- Turns a stepper motor's rotation into a 110 mm stroke, through a connecting rod.
- Datum: motor shaft's axis; x from the motor's flange; mm.
- Shaft: 8 mm in diameter with a 0.5 mm flat, ending at x 21. The plate in front of the motor reaches x 8.
- Rod: runs on a 5 mm bore ball bearing with an M5 screw. Its shims start at x 29.
- An inductive sensor, 8 mm across, faces the crank at x 8, 42 from the axis. It must see metal 1 mm away once a turn.
- Guard: 71 mm inside radius. Below the shaft the slider's rail, x 8 to 16, begins 67 mm from the axis. Beside it the head of an M6 screw, x 8 to 14, comes within 65 mm.
- Torque 1.8 N m peak; up to 500 rpm, one turn for each tuft, with a stop and a start between turns.
- 60 a year.

Half the stroke is the throw, 55 mm. The crank fills x 9 to 29, so it clears the plate by 1 mm and meets the rod's shims directly, with no separate pin carrier. Of its 20 mm, 12 mm grip the shaft. An M4 set screw bears on the flat.

Strength is no issue: 1.8 N m puts 1.8 / 0.055 = 33 N on the pin, square to the arm. Should the hook jam 10 degrees from the top of its stroke, the 145 mm rod makes that about 300 N, still little for an M5 screw. The outline serves balance instead. The arm tapers from 24 mm at the hub to 14 mm at the tip, and a tail reaches 30 mm the other way. By area the tail offsets about a third of the arm. A full counterweight would add inertia to every start.

At 42 mm out the arm is still 18 mm wide, so its back face is the sensor's target. The tip ends at 62 mm, inside the guard, 5 mm short of the rail and 3 mm short of the screw's head.

7075-T6 keeps it light and gives the M5 thread strength. The profile is milled, and the set screw's hole is drilled in a jig.

The model, in CadQuery:

```python
"""Hook crank."""

import math
import cadquery as cq

PITCH = {2.5: 0.45, 3: 0.5, 4: 0.7, 5: 0.8, 6: 1, 8: 1.25, 10: 1.5, 16: 2}  # ISO 261 coarse
CORE = {2.5: 2.05, 3: 2.5, 4: 3.3, 5: 4.2, 6: 5, 8: 6.8, 10: 8.5, 16: 14}
DRILL_POINT = 140
LEAD_IN = 0.5
NEMA_23 = (56.4, 47.14, 4, 38.1, 1.6, 8, 21, 5)
HOOK_THROW = 55
HOOK_CRANK_X = (9, 29)


def tap(m, depth):
    """A tapped hole, and the drilled hole that runs on under it, going in along -x from the origin."""
    core = CORE[m]
    end = depth + math.ceil(2.5 * PITCH[m])
    point = core / 2 / math.tan(math.radians(DRILL_POINT / 2))
    return (
        cq.Workplane("XY")
        .polyline([(0, 0), (0, m / 2), (-depth, m / 2), (-depth, core / 2), (-end, core / 2), (-end - point, 0)])
        .close()
        .revolve(360, (0, 0), (1, 0))
    )


crank = (
    cq.Workplane("YZ", origin=(HOOK_CRANK_X[0], 0, 0))
    .polyline([(-12, -30), (12, -30), (12, 10), (7, HOOK_THROW + 7), (-7, HOOK_THROW + 7), (-12, 10)])  # the tail offsets part of its unbalance
    .close()
    .extrude(HOOK_CRANK_X[1] - HOOK_CRANK_X[0])
    .edges("|X and (<Z or >Z)")
    .fillet(6)
    .faces("<X")
    .workplane(origin=(0, 0, 0))
    .cskHole(NEMA_23[5], NEMA_23[5] + 2 * LEAD_IN, 90)
)
crank = crank.cut(tap(5, 8).translate((HOOK_CRANK_X[1], 0, HOOK_THROW)))
crank = crank.cut(cq.Workplane("XZ", origin=(HOOK_CRANK_X[0] + 6, 12, 0)).circle(4 / 2).extrude(12))

result = crank
```
